This piece holds one ear of a 1U device to a 19-inch rail. It enters from behind, holds itself in the rail, and carries two nuts that clamp the ear from the front.

Datum: centre of the unit's middle hole, on the rail's back.
- Rail: 1.5 to 3.2 mm thick; square holes of 9.2 to 9.89 mm at 0 and ±15.875 mm.
- Ear: up to 3 mm thick, M6 slots at ±15.875 mm.
- Nuts: M6 × 1, bore 17.2 mm deep, mouth 6.6 mm; 10 mm of reach into them at least.
- Load: 98 N down; 690 N of pull at the lower nut, 840 N when tightened.
- Fitted and released by hand, with 20 N at most.
- Room behind the rail: 44.45 mm long, 18 wide, 25 deep.
- Non-conductive, 40 °C, for years.
- 500,000 a year; our moulds take slides.

Because nothing may conduct and the volume is high, studs, seats and spring latch become one PA6-GF30 moulding. The mould parts through both stud axes, so its halves form the threads, and two slides meet in the window.

The studs are M6 and end 17.9 mm forward of the rail's back. At the 4.7 mm root, 840 N gives 48 MPa. Each rises from a square base, 1.4 mm high, that sits on its hole's lower edge and stays below the face of the thinnest rail.

The latch uses the middle hole. A 1.3 mm strip bent into a U, 21.4 mm deep, carries a toe. Squeezing swings the toe about 5 mm, which brings the hooks from a 14 mm span to 8.8 mm, under the smallest hole.

The opposite hook reaches 2.7 mm forward, so an ear on a thin rail pushes it back. It therefore hangs on a flexible 0.8 mm web, apart from the loop.

The part in CadQuery (millimetres):

```python
"""Body."""

from math import cos, radians, sin, sqrt, tan

import cadquery as cq

DRAFT = 0.5
HOLE_PITCH, HOLE_LEAST = 31.75 / 2, 9.2
LENGTH, END_WIDE, MID_WIDE, CORNER_R, WINDOW_WIDE, WINDOW_R = 43, 11, 15, 0.8, 10.2, 0.5
PLATE, BEAM_DEEP, BEAM_FLAT, BEAM_END, BEAM_R = 1.2, 3, 10.5, 19.5, 10
ARROW_X, ARROW_SIDE, ARROW_WIDE, ARROW_Y = -17.5, 4.5, 5, 2.2
BASE_LONG, BASE_WIDE, BASE_HIGH, BASE_R, BASE_EDGE, LEDGE = 8.7, 8.9, 1.4, 1, 0.4, 0.1
SEAT_X = HOLE_LEAST / 2
WINDOW_TOP, WINDOW_FOOT = SEAT_X + LEDGE - HOLE_PITCH, HOLE_PITCH + SEAT_X - BASE_LONG - LEDGE
THREAD, PITCH, FLANK = 6, 1, 30  # ISO 261 M6, right-handed
STUD_LONG, STUD_NECK, STUD_TIP, STUD_FILLET, STUD_SUNK = 16.5, 1.1, 0.7, 0.6, 0.1
STUD_CREST = 5.9
STUD_ROOT = 4.7
ROOT_FLAT = 0.16
STRIP = 1.3
BEND_X, BEND_Y, BEND_R = 0.5, 17.2, 4.2
FIXED_LEAN, FREE_LEAN, SQUEEZE = 0.7, 7, 14.5
HOOK_WIDE, WAIST_Y, WAIST_WIDE, BEND_WIDE = 8, 6.5, 6, 5.6
TOE_X, TOE_THROAT, TOE_CURL, CURL_R, HEEL_R = -9, 2.1, 9, 0.5, 1.2
TOE, TOE_TIP, TOE_SHANK = 0.85, 0.7, 0.9
FINGER, FINGER_CLEAR, LIP, LIP_LAND, THROAT = 1, 0.15, 0.5, 0.1, 2.2
REACH, FINGER_X = THROAT + LIP, SEAT_X - FINGER_CLEAR - FINGER
WEB, WEB_WIDE, WEB_R = 0.8, 8.4, 0.3  # the web lets this hook give way to the ear, while the loop stays put
TAIL = 1.5
GAP = 1
ARCH_LONG, ARCH_FOOT, ARCH_BACK, ARCH_WIDE, ARCH_FLAT = 3, 1.8, 6.2, 14.4, 4
ARCH_X, ARCH_Y = FINGER_X - GAP, BEAM_DEEP + GAP
RIB_WIDE, RIB_DEEP, RIB_END, HORN_Y, HORN = 3, 0.5, 17, 6.8, 1.2


def slope(angle):
    return tan(radians(angle))


def on_leg(radius, angle, y=None):
    """The point of the loop's bend at this radius and angle, or where the leg from there reaches y."""
    px, py = BEND_X + radius * cos(radians(angle)), BEND_Y + radius * sin(radians(angle))
    return (px, py) if y is None else (px + (py - y) * slope(angle), y)


def outline(points, fillets):
    """A closed polygon, with the radius of each of its rounded corners."""
    sketch = cq.Sketch().polygon([*points, points[0]])
    for corner, radius in fillets.items():
        sketch = sketch.reset().vertices(cq.selectors.NearestToPointSelector(corner)).fillet(radius)
    return sketch.reset()


def thread_groove(root_d, open_d):
    """One turn of the thread's groove, from its root to the diameter where it opens."""
    root, mouth = root_d / 2, open_d / 2
    half = ROOT_FLAT / 2 + abs(mouth - root) * slope(FLANK)
    helix = cq.Workplane(obj=cq.Wire.makeHelix(PITCH, PITCH, root))
    groove = (
        cq.Workplane("XZ")
        .polyline([(root, -ROOT_FLAT / 2), (mouth, -half), (mouth, half), (root, ROOT_FLAT / 2)])
        .close()
        .sweep(helix, isFrenet=True)
    )
    return groove.rotate((0, 0, 0), (0, 0, 1), 90)


def threaded_stud():
    """Along z from its base. Its thread is drawn, since the mould's halves form it."""
    groove = thread_groove(STUD_ROOT, THREAD)
    stud = cq.Workplane("XY").circle(STUD_CREST / 2).extrude(STUD_LONG).faces(">Z").edges().chamfer(STUD_TIP)
    for turn in range(int(STUD_LONG / PITCH) + 1):
        stud = stud.cut(groove.translate((0, 0, turn * PITCH)))
    neck = (  # plain neck, on which the nut stops
        cq.Workplane("XZ")
        .moveTo(0, STUD_NECK)
        .lineTo(THREAD / 2, STUD_NECK)
        .lineTo(THREAD / 2, STUD_FILLET - STUD_SUNK)
        .tangentArcPoint((THREAD / 2 + STUD_FILLET, -STUD_SUNK), relative=False)
        .lineTo(0, -STUD_SUNK)
        .close()
        .revolve(360, (0, 0, 0), (0, 1, 0))
    )
    return stud.union(neck)


def half_base():
    return (
        cq.Workplane("XY")
        .center(SEAT_X - BASE_LONG / 2, (WEB / 2 - BASE_HIGH) / 2)
        .rect(BASE_LONG, BASE_HIGH + WEB / 2)
        .extrude(BASE_WIDE / 2, taper=DRAFT)
        .edges(">Z and |Y")
        .fillet(BASE_R)
        .faces("<Y")
        .edges("not <Z")
        .fillet(BASE_EDGE)
    )


def half_loop():
    """Fixed leg, bend, free leg and its curled hook: one strip."""
    fixed, free, inner = FIXED_LEAN, 180 - FREE_LEAN, BEND_R - STRIP
    curl = on_leg(BEND_R, free, -TOE_THROAT)[0] - TOE_X
    throat = TOE_THROAT + curl * slope(TOE_CURL)
    strip = (
        cq.Workplane("XY")
        .moveTo(*on_leg(inner, fixed, ARCH_Y))
        .lineTo(*on_leg(BEND_R, fixed, ARCH_Y))
        .lineTo(*on_leg(BEND_R, fixed))
        .threePointArc(on_leg(BEND_R, 90), on_leg(BEND_R, free))
        .lineTo(*on_leg(BEND_R, free, 0))
        .lineTo(*on_leg(inner, free, 0))
        .lineTo(*on_leg(inner, free))
        .threePointArc(on_leg(inner, 90), on_leg(inner, fixed))
        .close()
        .extrude(HOOK_WIDE, taper=DRAFT)
    )

    # the curled hook's shank starts inside the free leg
    bend, heel = on_leg(BEND_R, free, -throat), on_leg(BEND_R - TOE_SHANK, free, -throat - TOE)
    toe = outline(
        [
            on_leg(BEND_R, free, BEAM_DEEP),
            bend,
            (TOE_X, -TOE_THROAT),
            (TOE_X, -TOE_THROAT - TOE_TIP),
            heel,
            on_leg(BEND_R - TOE_SHANK, free, BEAM_DEEP),
        ],
        {bend: CURL_R, heel: HEEL_R},
    )
    loop = strip.union(cq.Workplane("XY").placeSketch(toe).extrude(HOOK_WIDE, taper=DRAFT))

    # the strip narrows behind the beams
    front, back = -REACH - 1, BEND_Y + BEND_R + 1
    side = (
        cq.Workplane("YZ")
        .polyline([
            (front, 0), (back, 0), (back, BEND_WIDE / 2), (WAIST_Y, WAIST_WIDE / 2), (BEAM_DEEP, HOOK_WIDE / 2),
            (0, HOOK_WIDE / 2), (front, HOOK_WIDE / 2 + front * slope(2 * DRAFT)),
        ])
        .close()
        .extrude(LENGTH, both=True)
    )
    loop = loop.intersect(side)

    # rib and horn
    x, y = on_leg(inner, free, HORN_Y)
    x, y, turn = x - BEND_X, y - BEND_Y, radians(SQUEEZE)
    stop = BEND_X + x * cos(turn) - y * sin(turn)
    foot = BEND_Y + x * sin(turn) + y * cos(turn)
    middle = inner + STRIP / 2
    rib = [(middle, foot), (middle, RIB_END), (inner, RIB_END), (inner - RIB_DEEP, foot + 2 * HORN), (inner - 2 * RIB_DEEP, foot)]
    ribs = cq.Workplane("XY").polyline([on_leg(radius, fixed, y) for radius, y in rib]).close().extrude(RIB_WIDE / 2)
    horn = (
        cq.Workplane("XY")
        .center((stop + FINGER_X) / 2, foot)
        .slot2D(FINGER_X - stop, HORN)
        .extrude(RIB_WIDE / 2)
    )
    return loop.union(ribs.union(horn))


def half_arch():
    """Its feet stand beside the fixed hook's tail, and its crown reaches over to the leg."""
    near, far, leg = ARCH_X, ARCH_X - ARCH_LONG, FINGER_X + STRIP / 2
    arch = (
        cq.Workplane("XY")
        .polyline([(far, 0), (near, 0), (near, ARCH_Y), (leg, ARCH_Y), (leg, 2 * ARCH_Y), (far, 2 * ARCH_Y)])
        .close()
        .extrude(MID_WIDE / 2, taper=DRAFT)
    )
    side = (
        cq.Workplane("YZ")
        .polyline([
            (ARCH_Y, 0), (ARCH_BACK + HORN / 2, 0), (ARCH_BACK, WAIST_WIDE / 2), (BEAM_DEEP, ARCH_WIDE / 2),
            (ARCH_FOOT, ARCH_WIDE / 2), (ARCH_FOOT, WINDOW_WIDE / 2), (ARCH_Y, ARCH_FLAT / 2),
        ])
        .close()
        .extrude(LENGTH, both=True)
    )
    taper = (  # the crown narrows to the leg
        cq.Workplane("XZ")
        .polyline([(near, WINDOW_WIDE / 2), (leg, WAIST_WIDE / 2), (leg, MID_WIDE), (near, MID_WIDE)])
        .close()
        .extrude(LENGTH, both=True)
    )
    return arch.intersect(side).cut(taper)


def half_hook():
    """The fixed hook and its web, which runs into the lower base."""
    face, tail, base = FINGER_X + FINGER, FINGER_X + TAIL, WINDOW_FOOT + LEDGE
    points = [
        (base + WEB, -2 * WEB_R), (base + WEB, WEB), (tail, WEB), (tail, BEAM_DEEP), (FINGER_X, BEAM_DEEP),
        (FINGER_X, -REACH), (face + LIP_LAND, -REACH), (face + LIP, -THROAT - LIP_LAND), (face + LIP, -THROAT),
        (face, -THROAT), (face, 0), (base, 0), (base, -2 * WEB_R),
    ]
    rounded = points[1:4] + points[9:12]
    hook = outline(points, dict.fromkeys(rounded, WEB_R))
    return cq.Workplane("XY").placeSketch(hook).extrude(WEB_WIDE / 2, taper=DRAFT)


base, stud = half_base(), threaded_stud()
rise = (MID_WIDE - END_WIDE) / 2
crown = ((LENGTH / 2) ** 2 + rise ** 2) / (2 * rise)

half = [(LENGTH / 2, 0), (LENGTH / 2, PLATE), (BEAM_END, PLATE), (BEAM_FLAT, BEAM_DEEP)]
beam = outline(
    half + [(-x, y) for x, y in half[::-1]],
    {(BEAM_FLAT, BEAM_DEEP): BEAM_R, (-BEAM_FLAT, BEAM_DEEP): BEAM_R},
)
body = cq.Workplane("XY").placeSketch(beam).extrude(MID_WIDE, taper=DRAFT)

# crowned edge
disc = cq.Workplane("XZ", origin=(0, 0, MID_WIDE / 2 - crown)).circle(crown).extrude(2 * BEAM_DEEP, both=True)
body = body.intersect(disc).faces("<X or >X").edges(">Z").fillet(CORNER_R)

# window
window = (
    cq.Workplane("XY")
    .box(WINDOW_FOOT - WINDOW_TOP, 4 * BEAM_DEEP, WINDOW_WIDE)
    .edges("|Y")
    .fillet(WINDOW_R)
    .translate(((WINDOW_TOP + WINDOW_FOOT) / 2, 0, 0))
)
body = body.cut(window)

# both ends are solid behind the studs, and bevelled toward the window
bevel = (
    cq.Workplane("XY")
    .polyline([
        (WINDOW_TOP, PLATE), (WINDOW_TOP + WINDOW_R, PLATE), (WINDOW_FOOT - WINDOW_R, WEB), (WINDOW_FOOT, WEB),
        (WINDOW_FOOT + BEAM_DEEP, WEB + BEAM_DEEP), (WINDOW_TOP - BEAM_DEEP, PLATE + BEAM_DEEP),
    ])
    .close()
    .extrude(WINDOW_WIDE / 2)
)
body = body.cut(bevel)

for x in (-HOLE_PITCH, HOLE_PITCH):
    body = body.union(base.translate((x, 0, 0)))
for latch in (half_arch(), half_loop(), half_hook()):
    body = body.union(latch)
body = body.union(body.mirror("XY"))

for x in (-HOLE_PITCH, HOLE_PITCH):
    body = body.union(stud.rotate((0, 0, 0), (1, 0, 0), 90).translate((x, -BASE_HIGH, 0)))

# arrow on the back: this end up
arrow_long = sqrt(ARROW_SIDE ** 2 - (ARROW_WIDE / 2) ** 2)
arrow = (
    cq.Workplane("XZ", origin=(ARROW_X, ARROW_Y, 0))
    .polyline([(-arrow_long * 2 / 3, 0), (arrow_long / 3, -ARROW_WIDE / 2), (arrow_long / 3, ARROW_WIDE / 2)])
    .close()
    .extrude(ARROW_Y - PLATE / 2)
)

result = body.union(arrow)
```
